- Body of a robot arm's joint: holds motor and gear, and joins a link at its side.
- Datum: joint axis z; the side port's axis x crosses it at z = 0.
- Gear unit: body 82 mm, flange 112 mm seated at z = 36, twelve M4 screws on a 102 mm circle.
- Shaft seal 115 × 8 mm, outer face at z = 64.
- Motor stator 85 mm across, z = -21.5 to 1.5; its 4 mm lead leaves at the rear, 24° from x toward -y.
- End plate at z = -29, centred on 85 mm, with three M3 studs on a 104 mm circle. Behind it are a 113 mm circuit board and a separate cover.
- Link: spigot 83.9 mm, 13.3 mm long, shoulder at x = 75; eight radial M5 screws and a 6 mm radial pin, 6.5 mm from the shoulder; O-ring 74 × 2 on its end. Cables pass inside.
- Peak torque through the link: 200 N·m about x; this joint's own peak of 200 N·m, about z, bends it.
- Rain, dust. 60 a year.

A tee with bores from three sides would waste much metal if cut from a block, and 60 a year do not pay for a die. So it is sand cast in A356 round two cores, then milled from front, rear and port; the eight screw holes are drilled from round the collar.

The body is 122 mm across. Round the motor it stays thick, to hold the M4 and M3 threads and lead heat away. The stator stops on a ledge where its 85 mm bore meets the gear's 82 mm.

The port's collar is 96 mm across, so 6 mm stand round the 84 mm socket. The pin sets the link's angle in a slot, but can't take the torque alone: 200 / 0.0445 = 4.5 kN would press it on the slot's flat wall along a line 5 mm long, at about 2400 MPa by Hertz's formula, and dent the cast aluminium. So the eight screws carry the load in their countersinks, and must be tight before the arm is loaded: 200 / 0.042 / 8 = 0.6 kN each from the torque, and 2 × 200 / (8 × 0.042) = 1.2 kN on the worst from the bending. Together that is 1.3 kN, or 94 MPa of shear over an M5's 14.2 mm², which a steel screw bears easily. The O-ring's groove lies in the socket's floor, with the cable slot inside it.

The rear seam slants by 18°, lowest opposite the port, which opens the board to the hand.

The model, in build123d:

```python
"""Large housing."""

import functools
import math
from types import SimpleNamespace
from build123d import *

DECK_Z = 840
CABINET = (500, 600, 248)
TOP_T = 12
TOP_Z = DECK_Z + CABINET[2] + TOP_T
ARM_AT = (-405, 92)
SHOULDER_H = 122
UPPER_ARM = 408
FOREARM = 376
FOREARM_BACK = 121.5
UPPER_ANGLE, FOREARM_ANGLE = 27, 136
DRAFT = 1.5
GRIP = 0.02
SINK = 0.4
WAVE_H = 2
BOARD_T = 1.6
SPIGOT_GAP = 0.2
SPIGOT_CORD = 2
SPIGOT_GROOVE = (2.8, 1.35)
POST_ANGLES = (60, 180, 300)
LARGE = SimpleNamespace(
    name="Large", od=122, out=65.5, port=75, back=82, rim=42, slant=18, cap_r=7, neck=100, blend=4,
    collar=96, band=102, spigot=84, socket=13.5, link_screw=(5, 12), link_n=8, link_at=6.5, link_pin=(6, 12),
    seat=36, flange=112, flange_t=9, flange_pcd=102, gear_n=12, gear_screw=(4, 16), body=82, depth=27.5,
    face=57, pilot=3, out_d=76, out_pcd=57, out_screw=(5, 12), floor=5, cup=68, seal=(95, 115, 8),
    in_d=42, in_pcd=35, in_screw=(3, 8), web=4, bore=29, shaft_bore=40.8,
    stator=85, stack=23, stack_at=1.5, winding=5.5, gap_d=63, rotor_bore=51, lead=4, lead_angle=-24,
    bulkhead=-29, chamber=116, bearing=(50, 65, 7), wave=(57.5, 0.5), flats=46, ring_bore=45,
    tube=(27, 21), tube_bearing=(25, 42, 9), brake=(92, 14), brake_pcd=84, brake_screw=(3, 20), ring=(62, 3.5),
    post=3, post_af=5.5, post_pcd=104, posts=(25, 12), cap_screw=(3, 8), cap_seal=(3.6, 5, 7.5), cap_floor=2, o_ring=74,
    way_x=47, way_w=22, way_ends=(-34, 19), bus=6, bus_r=52, board=113, board_hole=28, board_flat=43, spread=1.52,
    sockets_at={"port": (33, 0), "tube": (-24, 0), "motor": (33, -23), "brake": (0, -26), "encoders": (28, 20)}, bus_over=7,
)
SMALL = SimpleNamespace(
    name="Small", od=80, out=50.5, port=52, back=61, rim=27, slant=21, cap_r=5, neck=75, blend=2,
    collar=72, band=78, spigot=62, socket=11.5, link_screw=(4, 10), link_n=6, link_at=5.5, link_pin=(4, 10),
    seat=24, flange=72, flange_t=7, flange_pcd=64, gear_n=8, gear_screw=(3, 12), body=54, depth=26,
    face=43, pilot=2, out_d=45, out_pcd=34, out_screw=(3, 8), floor=4, cup=48, seal=(66, 74, 4),
    in_d=27, in_pcd=18.5, in_screw=(2, 8), web=4, bore=14, shaft_bore=22.6,
    stator=60, stack=10, stack_at=-8, winding=4.5, gap_d=44, rotor_bore=33, lead=2.4, lead_angle=-22,
    bulkhead=-24, chamber=74, bearing=(30, 37, 4), wave=(32.5, 0.3), flats=27.4, ring_bore=27,
    tube=(13, 10), tube_bearing=(12, 24, 6), brake=(58, 10), brake_pcd=52, brake_screw=(2.5, 14), ring=(38, 3),
    post=2.5, post_af=4.5, post_pcd=66, posts=(20, 6), cap_screw=(2.5, 6), cap_seal=(3.1, 4.1, 6.4), cap_floor=1.5, o_ring=55,
    way_x=31.5, way_w=14, way_ends=(-26, 12), bus=4, bus_r=34, board=73, board_hole=18, board_flat=27, spread=1,
    sockets_at={"port": (21, 3), "tube": (-18, 0), "motor": (19, -16), "brake": (0, -19), "encoders": (18.5, 19)}, bus_over=3.5,
)
for j in (LARGE, SMALL):  # the stack of each module, from the output back
    j.front = j.out - 1.5
    j.slot_depth = j.link_at + j.link_pin[0] / 2 + 0.5
    j.spigot_l = j.socket - SPIGOT_GAP
    j.in_z = j.seat - j.depth - 6
    j.stack_end = j.stack_at - j.stack
    j.plate_z = j.bulkhead - j.bearing[2] - 1
    j.bearing_z = j.plate_z + WAVE_H
    j.brake_z = j.plate_z - j.brake[1]
    j.shaft_end = j.brake_z - 0.5 - j.ring[1]
    j.tube_end = j.shaft_end - 0.3 - j.ring[1]
    j.board_z = j.plate_z - j.posts[0]
    j.boss_z = j.board_z - BOARD_T - j.posts[1]
FOOT_H = SHOULDER_H - LARGE.out
ELBOW_OUT = FOREARM_BACK - LARGE.out
UP, DOWN = (Align.CENTER, Align.CENTER, Align.MIN), (Align.CENTER, Align.CENTER, Align.MAX)
PITCH = {2: 0.4, 2.5: 0.45, 3: 0.5, 4: 0.7, 5: 0.8, 6: 1, 8: 1.25, 10: 1.5, 12: 1.75, 16: 2}
CLEAR = {2: 2.4, 2.5: 2.9, 3: 3.4, 4: 4.5, 5: 5.5, 6: 6.6, 8: 9, 10: 11, 12: 13.5, 16: 17.5}


def polar(radius, angle):
    return radius * math.cos(math.radians(angle)), radius * math.sin(math.radians(angle))


def ring_of(pcd, count, start=0.5):
    """Evenly spaced points of a bolt circle, the first one so many steps off +x."""
    return [polar(pcd / 2, (k + start) * 360 / count) for k in range(count)]


def half_section(*points):
    """The half section of a round piece through (diameter, z) or (diameter, z, chamfer)."""
    spots, outline = [Vector(p[0] / 2, p[1]) for p in points], []
    for k, (spot, point) in enumerate(zip(spots, points)):
        beside = (spots[k - 1], spots[(k + 1) % len(spots)])
        outline += [spot + (other - spot).normalized() * point[2] for other in beside] if len(point) > 2 else [spot]
    return Plane.XZ * Face(Wire.make_polygon(outline))


def tapped_hole(d, depth):
    """A blind thread, with the tap drill three pitches deeper."""
    Hole(d / 2, depth)
    Hole((d - PITCH[d]) / 2, depth + 3 * PITCH[d])


def round_about(count, diameter, z):
    """Places on a cylinder's skin, each with its z pointing outward."""
    return [Plane((x, y, z), x_dir=(0, 0, 1), z_dir=(x, y, 0)).location for x, y in ring_of(diameter, count)]


def sunk_hole(d, depth):
    """For an ISO 10642 screw whose head lies just under a curved skin."""
    CounterSinkHole(CLEAR[d] / 2, 1.12 * d + SINK, depth, 90)


def port_of(j):
    """The mouth of the side port, with z pointing into it."""
    return Plane((j.port, 0, 0), x_dir=(0, 0, 1), z_dir=(-1, 0, 0)).location


def socket_section(j):
    """The bore that takes a spigot: it starts on z = 0 and runs toward +z."""
    return half_section((0, 0), (j.spigot + 1, 0), (j.spigot, 0.5), (j.spigot, j.socket), (0, j.socket))


def seal_groove(j):
    """For the O-ring in a socket's floor: the seam, the pin's slot and the screws' seats all lie outside it."""
    (width, depth), middle = SPIGOT_GROOVE, j.o_ring + SPIGOT_CORD
    return Solid.revolve(half_section((middle - width, j.socket), (middle + width, j.socket), (middle + width, j.socket + depth), (middle - width, j.socket + depth)), 360, Axis.Z)


def link_places(j):
    return round_about(j.link_n, j.collar, j.link_at)


def pin_slot(j):
    """The slot for the link's radial pin, in the mouth of a socket."""
    inner, outer = j.spigot / 2 - 4, j.collar / 2 + 1
    with BuildSketch() as slot, Locations(((inner + outer) / 2, 0)):
        SlotCenterToCenter(outer - inner, j.link_pin[0] + GRIP)
    return slot.sketch


def behind_rim(j, gap=0.0):
    """All that lies behind the slanted seam of housing and cap; the seam is drafted from y = 0."""
    normal = Vector(math.sin(math.radians(j.slant)), 0, math.cos(math.radians(j.slant)))
    lift = j.od * math.tan(math.radians(DRAFT))
    with BuildPart() as behind:
        with BuildSketch(Plane(Vector(0, 0, -j.rim) - normal * gap, x_dir=(0, 1, 0), z_dir=Vector(0, 1, 0).cross(normal))):
            Polygon((-j.od, -j.od), (j.od, -j.od), (j.od, lift), (0, 0), (-j.od, lift), align=None)
        extrude(amount=j.od, both=True)
    return behind.part


@functools.cache
def tee(size, stock=0):
    """The cast outside of a housing, with so much stock on its three ends."""
    j = {"Large": LARGE, "Small": SMALL}[size]
    with BuildPart() as body:
        with Locations((0, 0, j.front + stock)):
            Cylinder(j.od / 2, j.front + stock + j.back, align=DOWN, rotation=(0, 0, 180))
        with Locations(Plane((0, 0, 0), x_dir=(0, 0, 1), z_dir=(1, 0, 0))):
            Cylinder(j.neck / 2, j.port + stock, align=UP)
        fillet([e for e in body.edges() if e.geom_type not in (GeomType.LINE, GeomType.CIRCLE)], j.blend)
    rear = behind_rim(j)
    with BuildPart() as skin:
        add(body.part)
        add(rear, mode=Mode.SUBTRACT)
        with Locations((0, 0, j.bulkhead - stock)):
            Cylinder(j.chamber / 2, -j.bulkhead, align=UP, rotation=(0, 0, 180))
    return skin.part


def post_places(j):
    return [polar(j.post_pcd / 2, angle) for angle in POST_ANGLES]


def cable_way(j):
    """The slot in the floor of the side port, inside the O-ring."""
    low, high = j.way_ends
    with BuildSketch(Plane.YZ.offset(j.way_x)) as way, Locations((0, (low + high) / 2)):
        SlotOverall(high - low, j.way_w, rotation=90)
    return way.sketch


def lead_notch(j):
    """The notch in the bulkhead for the motor's lead: width, depth, and the radii of its two ends."""
    width = 2 * j.lead + 1.2
    return width, j.stack_end - j.bulkhead - 0.5, j.stator / 2 - 2, (j.chamber - width) / 2 - 0.2


FOOT_SOCKET = Plane((0, 0, FOOT_H), x_dir=(1, 0, 0), z_dir=(0, 0, -1)).location
ELBOW_SOCKET = Plane((0, 0, ELBOW_OUT), x_dir=(1, 0, 0), z_dir=(0, 0, -1)).location


def facing(origin, z, x=None):
    return Plane(origin, x_dir=x, z_dir=z).location


X, Y, Z = Vector(1, 0, 0), Vector(0, 1, 0), Vector(0, 0, 1)
UPPER_WAY, FOREARM_WAY = (Vector(math.cos(math.radians(a)), 0, math.sin(math.radians(a))) for a in (UPPER_ANGLE, FOREARM_ANGLE))
FOOT = Pos(*ARM_AT, TOP_Z)
J1 = facing((*ARM_AT, TOP_Z + SHOULDER_H), -Z, -Y)
J2 = facing(J1.position - Y * (LARGE.port + LARGE.out), Y, UPPER_WAY)
J3 = facing(J2.position + UPPER_WAY * UPPER_ARM, Y, -UPPER_WAY)
ELBOW = facing(J3.position + Y * FOREARM_BACK, -Y, FOREARM_WAY)
J4 = facing(ELBOW.position + FOREARM_WAY * FOREARM, -Y, -FOREARM_WAY)
J5 = facing(J4.position - Y * (SMALL.out + SMALL.port), -X, Y)
J6 = facing(J5.position - X * (SMALL.out + SMALL.port), -Z, X)
TOOL = J6 * Pos(0, 0, SMALL.out)
LARGE.places, SMALL.places = [J1, J2, J3], [J4, J5, J6]
LARGE.driven, SMALL.driven = [FOOT * FOOT_SOCKET, J1 * port_of(LARGE), ELBOW * ELBOW_SOCKET], [J5 * port_of(SMALL), J6 * port_of(SMALL), TOOL]
LARGE.sockets = [*LARGE.driven, J2 * port_of(LARGE), J3 * port_of(LARGE)]
SMALL.sockets = [*SMALL.driven, J4 * port_of(SMALL)]
j = LARGE

skin = tee(j.name)
with BuildPart() as housing:
    add(skin)
    lip = j.front - j.seal[2]
    revolve(half_section((0, j.front), (j.seal[1] + 1, j.front), (j.seal[1], j.front - 0.5), (j.seal[1], lip), (j.flange + 1, lip), (j.flange + 1, j.seat), (j.body + 1, j.seat), (j.body, j.seat - 0.5),
                         (j.body, j.stack_at), (j.stator + 0.05, j.stack_at),
                         (j.stator + 0.05, j.bulkhead + 0.5), (j.stator + 1.05, j.bulkhead), (j.chamber + 0.4, j.bulkhead), (j.chamber + 0.4, -j.back), (0, -j.back)), Axis.Z, mode=Mode.SUBTRACT)
    with Locations(*((x, y, j.seat) for x, y in ring_of(j.flange_pcd, j.gear_n))):
        tapped_hole(j.gear_screw[0], j.gear_screw[1] - j.flange_t + 1.5)
    with Locations(*(Plane((x, y, j.bulkhead), z_dir=(0, 0, -1)) for x, y in post_places(j))):
        tapped_hole(j.post, 2.5 * j.post)
    width, depth, inner, outer = lead_notch(j)
    with BuildSketch(Plane.XY.offset(j.bulkhead)), Locations(polar((inner + outer) / 2, j.lead_angle)):
        SlotCenterToCenter(outer - inner, width, rotation=j.lead_angle)
    extrude(amount=depth, mode=Mode.SUBTRACT)
    add(port_of(j) * Solid.revolve(socket_section(j), 360, Axis.Z), mode=Mode.SUBTRACT)
    add(port_of(j) * Solid.revolve(half_section((j.collar, 0), (j.od, 0), (j.od, j.socket), (j.collar, j.socket)), 360, Axis.Z), mode=Mode.SUBTRACT)
    add(port_of(j) * seal_groove(j), mode=Mode.SUBTRACT)
    extrude(cable_way(j), amount=j.port - j.way_x - j.socket, mode=Mode.SUBTRACT)
    with Locations(port_of(j)), Locations(*link_places(j)):
        sunk_hole(j.link_screw[0], (j.collar - j.spigot) / 2 + 1)
    extrude(port_of(j) * pin_slot(j), amount=j.slot_depth, mode=Mode.SUBTRACT)

result = housing.part
```
